The plastic body of a sweeping robot is held to its tube frame at twenty points, and all of them should use the same small link.
- At one end it joins the flat face of a 30 mm square steel tube.
- At the other it lies on the end of a plastic boss, 30 mm across, with an M6 thread in its middle. The thread's axis is 48 mm from the tube's face.
- The bolt has a flange of 14 mm.
- Shell and frame may stray from each other by 1.5 mm in any direction across the bolt.
- Load: 3 kg of shell in a threefold jolt, about 90 N, also along the bolt.
- Hands reach past it when the body is fitted.
- Outdoor damp; 6000 a year.

A flat strip of S235, laser cut and welded to the tube by its end, is the least that joins the two. With no bend in it, the same piece fits at every angle, and the bosses' lengths take up the differences.

The hole is 9 mm for an M6 bolt. That gives the 1.5 mm each way, and the 14 mm flange still covers it all round.

It is 30 mm wide, like the tube and the boss. Thickness comes from the load along the bolt: 90 N × 48 mm = 4.3 N·m at the weld. At 4 mm the section is 30 × 4² / 6 = 80 mm³, so the stress is 54 MPa. At 2 mm it would be 216 MPa, close to yield.

The free end stops 12 mm past the hole's centre, inside the boss's edge, and its corners are rounded to 8 mm for the fitter's hands. That alone doesn't make it safe to touch: left as the laser cuts them, the edges along both faces are sharp and can cut a hand. So they are broken by 0.3 mm, by tumbling, before the tab is welded on and painted with the frame. The weld end and the hole are drawn square, since the weld and the bolt cover them; what tumbling takes there does no harm.

CAD program (OpenSCAD, mm):

```openscad
// Shell tab.

$fn = 96;

TAB = [30, 4];
TAB_REACH = 48;
TAB_HOLE = 9;
TAB_CORNER = 8;
EDGE_BREAK = 0.3;  // on the cut edges that a hand meets
eps = 0.01;

tab_end = -7.5 - TAB_HOLE / 2;

// The tab's outline, drawn in by inset all round but for the weld edge
module outline(inset = 0) {
    hull() {
        for (side = [-1, 1])
            translate([side * (TAB[0] / 2 - TAB_CORNER), tab_end + TAB_CORNER])
                circle(r = TAB_CORNER - inset);
        translate([inset - TAB[0] / 2, 0])
            square([TAB[0] - 2 * inset, TAB_REACH]);
    }
}

module tab() {
    difference() {
        // Both faces' outer edges, but for those at the weld
        hull() {
            linear_extrude(TAB[1])
                outline(EDGE_BREAK);
            translate([0, 0, EDGE_BREAK])
                linear_extrude(TAB[1] - 2 * EDGE_BREAK)
                    outline();
        }
        translate([0, 0, -eps])
            cylinder(d = TAB_HOLE, h = TAB[1] + 2 * eps);
    }
}

tab();
```
